- An exhaust tube, 42.4 mm outside, rises upright through a 50 mm hole in an oven's flat sheet roof. This part closes the gap, so that insulation dust does not reach the clean room.
- The tube may stand up to 3.8 mm off the hole's centre.
- A filter fan ventilates the cabinet, so some air pushes out through the gap.
- The tube ends 103 mm above the roof. For service the roof is lifted off over it, and the part must come away without tools.
- The tube stays at 50 °C or less. Drops of NMP solvent may run down it.
- Yearly need: 120.

A rubber ring does this best: it grips the tube wherever that stands in its hole, and it pulls off by hand.

The bore is 41 mm, 1.4 mm less than the tube, so the rubber stretches by 3.4% and closes on the tube all round. The outside is 70 mm. With the tube fully to one side, the ring still laps the hole's edge by 35 - 25 - 3.8 = 6.2 mm.

A loose steel ring does not keep the dust in: even 0.3 mm of clearance all round leaves a slit of 40 mm² round the tube, and the air that pushes out carries fine dust through it.

I made it 3 mm thick, so that it lies flat on the roof and bridges the gap without sagging. It weighs 9 g, or 0.09 N. Over the 551 mm² gap between tube and hole that matches about 160 Pa, more than a filter fan gives, and its grip on the tube holds it down besides.

It is EPDM of 60 Shore A, which withstands drops of NMP and the tube's 50 °C. The ring is punched from sheet with a steel-rule die, and washed to take off talc and crumbs before it goes into the clean room.

The model, in CadQuery:

```python
"""Stub collar. Lies on the roof round the exhaust tube, to keep the insulation's dust out of the clean room."""

import cadquery as cq

PLATE_T = 3  # thickness of the ring
EXHAUST_D = 42.4
STUB_COLLAR = 70

outside = STUB_COLLAR
inside = EXHAUST_D - 1.4  # as cut; the EPDM stretches over the tube and grips it
length = PLATE_T

result = cq.Workplane("XY").circle(outside / 2).circle(inside / 2).extrude(length)
```
